A camera head runs round a robot on a circular track, and this toothed ring lets its motor push it along at 30°/s with up to 1.2 N m about the track's axis. The ring lies between two track halves, each 7 mm high, 290 mm inside and 346 mm outside, which make 16 mm in all with it; six M4 screws pass at radius 153 mm, at 30° and every 60°, and both halves have radial slots 3.05 mm wide and 4.2 mm deep for 3 mm dowels at radius 166 mm, at 90°, 210° and 330°. Its partner is a pinion of 18 teeth, module 1.25 and 20°, whose axis runs 186.25 mm from the centre; one ring is needed a year, for dry indoor use.

The centre distance fixes the teeth: 2 x 186.25 / 1.25 - 18 = 280. Their roots lie at radius 173.4 mm, just outside the track halves, so the whole tooth is free for the pinion.

The halves leave 2 mm of thickness. At 1.2 N m the tooth force is 1.2 / 0.175 = 7 N, which bends a tooth to about 6 MPa. Acetal carries that and runs without grease.

I laser-cut the blank, ream its three dowel holes to 2.98 mm for a press fit, and hob the teeth while it is held on those holes. The same dowels then centre both halves, so teeth and track share one centre. Each tooth is cut 0.15 mm thin for backlash.

Six curved windows, 14 mm wide, lighten the ring between the screws. The bore is 291 mm, so its edge stays 0.5 mm behind the track's inner wall.

The part in FreeCAD (millimetres):

```python
"""Ring gear."""

import math
import FreeCAD as App
import Part
from FreeCAD import Vector

DOWEL_SEAT = {2: 1.98, 2.5: 2.48, 3: 2.98}  # reamed for m6 pins that are pressed in
CLEAR = {1.6: 1.8, 2: 2.2, 2.5: 2.7, 3: 3.2, 4: 4.3}  # ISO 273 fine clearance holes
POST_R = 153
RING_ID = 290
RING_POCKET_ARC = 46
GEAR_T = 2
MODULE = 1.25
RING_TEETH = 280
BACKLASH = 0.15
GEAR_WINDOW_R, GEAR_WINDOW_W = 156, 14
RING_PIN_R = 166
RING_DOWELS = (90, 210, 330)
CORNERS = range(30, 390, 60)


def polar(r, a):
    return Vector(r * math.cos(math.radians(a)), r * math.sin(math.radians(a)), 0)


def drilled(places, d, depth):
    return [Part.makeCylinder(d / 2, depth + 1, p - Vector(0, 0, depth)) for p in places]


def gear_outline(teeth):
    """Involute teeth of 20 degrees, the first on x; each flank is one arc."""
    pitch, pressure = MODULE * teeth / 2, math.radians(20)
    base, tip, root = pitch * math.cos(pressure), pitch + MODULE, pitch - 1.25 * MODULE

    def involute(a):
        return math.tan(a) - a

    def half(r):
        return (math.pi * MODULE / 2 - BACKLASH) / (2 * pitch) + involute(pressure) - involute(math.acos(min(1, base / r)))

    def spot(r, k, side):
        a = 2 * math.pi * (k % teeth) / teeth + side * half(r)
        return Vector(r * math.cos(a), r * math.sin(a), 0)

    edges = []
    for k in range(teeth):
        edges += [Part.Arc(*[spot(r, k, -1) for r in (root, pitch, tip)]).toShape(), Part.LineSegment(spot(tip, k, -1), spot(tip, k, 1)).toShape()]
        edges += [Part.Arc(*[spot(r, k, 1) for r in (tip, pitch, root)]).toShape(), Part.LineSegment(spot(root, k, 1), spot(root, k + 1, -1)).toShape()]
    return Part.Face(Part.Wire(edges))


POSTS = [polar(POST_R, a) for a in CORNERS]
RING_PINS = [polar(RING_PIN_R, a) for a in RING_DOWELS]


def ring_slots(r, wide):
    """Six arcs between the screws."""
    slots = []
    for a in CORNERS:
        middle = a + 30
        start, end = middle - RING_POCKET_ARC / 2, middle + RING_POCKET_ARC / 2
        inner, outer = r - wide / 2, r + wide / 2
        edges = [
            Part.Arc(polar(outer, start), polar(outer, middle), polar(outer, end)).toShape(),
            Part.Arc(polar(outer, end), polar(r, end) + polar(wide / 2, end + 90), polar(inner, end)).toShape(),
            Part.Arc(polar(inner, end), polar(inner, middle), polar(inner, start)).toShape(),
            Part.Arc(polar(inner, start), polar(r, start) + polar(wide / 2, start - 90), polar(outer, start)).toShape(),
        ]
        slots.append(Part.Face(Part.Wire(edges)))
    return slots


def make_ring_gear():
    gear = gear_outline(RING_TEETH).extrude(Vector(0, 0, GEAR_T))
    top = Vector(0, 0, GEAR_T)
    cutters = [Part.makeCylinder((RING_ID + 1) / 2, GEAR_T)]
    cutters += [slot.extrude(Vector(0, 0, GEAR_T)) for slot in ring_slots(GEAR_WINDOW_R, GEAR_WINDOW_W)]
    cutters += drilled([p + top for p in POSTS], CLEAR[4], GEAR_T)
    cutters += drilled([p + top for p in RING_PINS], DOWEL_SEAT[3], GEAR_T)
    return gear.cut(cutters)


result = make_ring_gear()
Part.show(result)
```
